Each of a drone's four spray pumps delivers straight up into a flow meter. We need the flexible link between them, 80,000 a year.

The two spigots face each other on one vertical axis, with their roots 60 mm apart. Each is 12 mm long: 5.4 mm in diameter for the first 8 mm from the root, then a barb of 6.0 mm. An ear clamp, 5 mm wide, closes over each smooth part; it fits outside diameters from 7.0 to 8.7 mm. Both clamps are slid along from one end.

The liquid is pesticide or fertiliser at 3 bar, in pulses. The pump sits on a rubber pad and trembles a little against the meter.

The link has to seal on barbs, resist farm chemicals and give with the pump's shaking. Hose of ether-based TPU does this, and a plain cut length is all the shape that's needed. Ester-based TPU, common in air hose, won't do: the water in the spray slowly breaks it down.

The bore is 5 mm, so it stretches over the 5.4 mm spigot and grips the 6.0 mm barb. With a 1.5 mm wall the hose is 8 mm outside. Stretched on the smooth part it grows to about 8.3 mm, inside the clamp's range, and even over the barb it stays just under 8.7 mm.

At 3 bar the wall carries 0.3 × 5 / (2 × 1.5) = 0.5 MPa, which is low for TPU.

The length is 60 mm, from root to root. Each end can then be pushed fully home, and 36 mm between the spigots' tips stay free to flex.

The part in FreeCAD (millimetres):

```python
"""Pump hose."""

import FreeCAD as App
import Part
from FreeCAD import Vector

HOSE_D = 8
PUMP_Z = 242
METER_Z = 334


def tube(d, wall, length):
    """A tube along x from 0."""
    axis = Vector(1, 0, 0)
    outer = Part.makeCylinder(d / 2, length, Vector(0, 0, 0), axis)
    bore = Part.makeCylinder(d / 2 - wall, length + 2, Vector(-1, 0, 0), axis)
    return outer.cut(bore)


result = tube(HOSE_D, 1.5, METER_Z - PUMP_Z - 32)
Part.show(result)
```
